Behind the front plate of a harvester head is an open bay for the unit that measures stem length. This part is one side of the bay; an identical one faces it. Distances run back from the front plate's rear face, heights from the underside of the lower deck.

- It joins the front plate to the lower deck, which is 20 mm thick and meets its outer face from 0 to 205 mm back.
- Below, a motor's wall lies against its inner face, up to a height of -15 mm and 175 mm back. The upper front corner of that wall is cut off in a straight line, from 70 mm back at its top to a height of -40 mm at the front plate.
- It carries one end of a cross bar, 15 mm thick, 79 to 94 mm back, at heights of 191 to 223 mm. The measuring unit hangs there and loads both sides together with about 2 kN.
- A 12 mm pin with an 18 mm head, 36 mm back at a height of -11 mm, must pass through sideways.
- All neighbours are structural steel and welded. 400 a year.

This wall ties its neighbours together and carries little load, so a flat plate will do: 10 mm S355, laser cut.

The lower edge is at -55 mm, which laps the motor's wall by up to 40 mm. From there the plate widens from 175 to 205 mm back, so the deck's edge is supported along its whole length. The top is at 215 mm and backs 24 mm of the cross bar's 32 mm height, enough for welds that share 2 kN. Behind the bar nothing needs support, so the upper rear corner is cut off at a slope and its corners are rounded to 20 mm.

A 24 mm hole lets the pin's 18 mm head through, so the pin can be fitted from outside. The head has 3 mm all round within the wall, but the deck covers the top 1 mm of the hole and leaves only 2 mm above the head. The weld under the deck must therefore be left out from 21 to 51 mm back, or it would block the pin. The plate has no bends or countersinks, so one cut shape turns over to serve both sides.

The model, in CadQuery:

```python
"""Bay wall, drawn lying flat.

x runs back from the front plate's front face, 20 ahead of its rear face; y is the height, with the lower deck's underside at 535.
"""

import cadquery as cq

PLATE = 20
THIN_PLATE = 10
LOWER_DECK_Z = 535
POCKET_TOP = 490
BAY_Y, BAY_TOP = 225, 750  # back and top of the measuring bay
STRUT_FOOT = (56, 524)


plate = (
    cq.Workplane("XY")
    .polyline(
        [
            (PLATE, POCKET_TOP - 10),
            (195, POCKET_TOP - 10),
            (BAY_Y, LOWER_DECK_Z - 10),
            (BAY_Y, 680),
            (130, BAY_TOP),
            (PLATE, BAY_TOP),
        ]
    )
    .close()
    .extrude(THIN_PLATE)
    .edges(cq.selectors.NearestToPointSelector((BAY_Y, 680, THIN_PLATE / 2)))
    .fillet(20)
    .edges(cq.selectors.NearestToPointSelector((130, BAY_TOP, THIN_PLATE / 2)))
    .fillet(20)
    .faces(">Z")
    .workplane(origin=(0, 0, 0))
    .pushPoints([STRUT_FOOT])
    .hole(24)
)

result = plate
```
